A precision plate and all that stands on it, about 350 kg, rests on two cross bearers. These rest on two of the rails wanted here, one at the front and one at the rear of a welded mild-steel cabinet frame.

The rail runs between two legs, 60 mm square, whose facing sides are 1,077 apart. Measure from the left leg's side. The bearers are 100 wide and cross the rail's top with their middles at 188.5 and 908.5. Each brings up to 1.5 kN.

Control trays are held up to the underside by M5 screws at 603.5, 733.5, 913.5 and 1,043.5, all 20.5 behind the legs' outer face. The trays end 65 below the rail's top; shims of up to 8 fill the gap. On the rear rail, one of these points takes an earth lead.

Welding leaves the frame up to 2 mm out. Eight rails a year, used indoors.

Two point loads near the ends call for a plain beam that welds to the legs. I take S235 square tube, 60 x 60 x 5, the same width as the legs, sawn square to 1,077.

The left support carries 1.47 kN, so the moment under the left bearer is 1.47 kN x 188.5 mm = 277 N m. On a section modulus of about 17,500 mm³ that is 16 N/mm². The rail sags about 0.3 mm, which the frame does not notice.

The 60 depth leaves 5 mm above the trays, within reach of the shims. Four M5 threads go through the lower wall, whose 5 mm gives one diameter of thread. They lie 9.5 off the tube's middle, toward the outside. They are drilled and tapped after welding, because holes made beforehand would move with the frame. Front and rear rails are the same piece, so the earth lead needs no hole of its own.

CAD program (build123d, mm):

```python
"""Bearer rail. X runs along it from mid-length, 538.5 from the left leg's side; Y and Z start at the tube's middle, with the outside toward -Y and the top toward +Z."""

from build123d import *

UP = (0, 0, 1)
DOWN = (0, 0, -1)
FRONT = (0, -1, 0)
BACK = (0, 1, 0)
RIGHT = (1, 0, 0)
HIGH = (Align.CENTER, Align.CENTER, Align.MAX)


def at_y(points, y):
    return [(x, y, z) for x, z in points]


def at_z(points, z):
    return [(x, y, z) for x, y in points]


CLEAR = {2: 2.4, 3: 3.4, 4: 4.5, 5: 5.5, 6: 6.6, 8: 9, 10: 11, 12: 13.5}  # ISO 273 clearance holes
WIDTH = 1200
SKIN = 1.5
TUBE, TUBE_WALL, TUBE_R = 60, 5, 7.5
TUBE_IN = SKIN + TUBE / 2
LONG_RAIL = WIDTH - 2 * (SKIN + TUBE)
BRACE = 40
TRAY_RAIL_TOP = 318
AIR_TRAY, POWER_TRAY = (730, 215, TRAY_RAIL_TOP), (1040, 180, TRAY_RAIL_TOP + BRACE)  # middle from the cabinet's left side, width and lower edge; the power tray starts 40 higher
TRAY_SCREW_X, TRAY_SCREW_Y = (-65, 65), 22


def facing(way):
    return Location(Plane((0, 0, 0), z_dir=way))


def holes(points, d, depth, way=UP):
    """Round holes into a face that looks along way. A thread is drawn at its major diameter."""
    if points:
        with Locations(*[Pos(*p) * facing(way) for p in points]):
            Cylinder(d / 2, depth, align=HIGH, mode=Mode.SUBTRACT)


def sweep_along(axis, section, span, mode=Mode.ADD):
    """Extrudes a section between two values of an axis; it is drawn in (y, z) for X, in (x, z) for Y and in (x, y) for Z."""
    plane, way = {"X": (Plane.YZ.offset(span[0]), RIGHT), "Y": (Plane.XZ.offset(-span[0]), BACK), "Z": (Plane.XY.offset(span[0]), UP)}[axis]
    extrude(plane * section, span[1] - span[0], dir=way, mode=mode)


def tube_section(size, wall, radius):
    with BuildSketch() as section:
        RectangleRounded(*size, radius)
        RectangleRounded(size[0] - 2 * wall, size[1] - 2 * wall, radius - wall, mode=Mode.SUBTRACT)
    return section.sketch


length = LONG_RAIL
top = ()
outside = ()
under = [(tray[0] + x - WIDTH / 2, TRAY_SCREW_Y - TUBE_IN) for tray in (AIR_TRAY, POWER_TRAY) for x in TRAY_SCREW_X]
studs = ()

with BuildPart() as rail:
    sweep_along("X", tube_section((TUBE, TUBE), TUBE_WALL, TUBE_R), (-length / 2, length / 2))
    holes(at_z(top, TUBE / 2), 5, TUBE_WALL)
    holes(at_y(outside, -TUBE / 2), 5, TUBE_WALL, FRONT)
    holes(at_z(under, -TUBE / 2), 5, TUBE_WALL, DOWN)
    holes(at_y(studs, -TUBE / 2), CLEAR[5], TUBE_WALL, FRONT)

result = rail.part
```
